- Cross member of the frame that carries a clear acrylic hood. It also clamps the hood's rear rib to the hinge.
- Datums: the line of hinge screws and the hood's middle.
- Rib: acrylic, 10 mm thick, from 11 mm above the line to 13 mm below it, with 4.5 mm holes.
- Hinge leaf behind the rib: M3 threads at 0, ±200, ±400, ±510 and ±545 mm. It is a bought hinge whose holes may stray 1.2 mm from end to end.
- Screw heads are 5.7 mm across and bear on this part.
- Frame arms: 3 mm steel, upright, their inner faces 1,138 mm apart, to be joined to its ends. A gas strut pushes each with 80 N.
- The hood's top is 11 mm above the line.
- Indoors, in ethanol and xylene vapour.
- 200 a year.

Screw heads should not bear on acrylic. A 5.7 mm head over the rib's 4.5 mm hole would rest on only 0.785 x (5.7² - 4.5²) = 10 mm². A steel bar spreads that load, and the two arms can be welded to it.

It is a flat strip of 3 mm S235, 1,138 x 20 mm, laser cut with no bends. After welding, the frame is powder coated against rust. The 20 mm height lies fully on the rib and leaves 1 mm below the hood's top.

The middle hole is round, 3.4 mm, and sets the hinge sideways. The other eight are slots of 3.4 x 5 mm along the bar. In them a 3 mm screw can sit 1 mm off either way, which takes up the hinge's stray holes. Round holes of 3.4 mm would leave only 0.2 mm.

The last slot is 24 mm from the arm, so each strut's force reaches the hinge over a short length of bar.

CAD program (OpenSCAD, mm):

```openscad
// Hood bar, drawn in its place in the machine: the line of hinge screws is at z = 458,
// the hood's middle at x = 0, and the rib's front face, on which the bar lies, at y = 130.

$fn = 96;

HOOD_BACK = 140;
HINGE_HOLES = [-545, -510, each [-400:200:400], 510, 545];
RIB_T = 10;
FRAME_T = 3;
BAR_H = 20;
BAR_END = 569;
LEAF_Z = 458;
CLEAR_M3 = 3.4;
M3_SLOT = 5;  // takes up the scatter of the holes in the long hinge
eps = 0.01;

module slot(length, d) {
    hull()
        for (side = [-1, 1])
            translate([side * (length - d) / 2, 0])
                circle(d = d);
}

// The hinge is set by its middle hole; slots take up the scatter of the others.
module hinge_slots() {
    for (x = HINGE_HOLES)
        translate([x, 0])
            if (x == 0)
                circle(d = CLEAR_M3);
            else
                slot(M3_SLOT, CLEAR_M3);
}

translate([0, HOOD_BACK - RIB_T, LEAF_Z])
    rotate([90, 0, 0])
        difference() {
            translate([-BAR_END, -BAR_H / 2, 0])
                cube([2 * BAR_END, BAR_H, FRAME_T]);
            translate([0, 0, -eps])
                linear_extrude(FRAME_T + 2 * eps)
                    hinge_slots();
        }
```
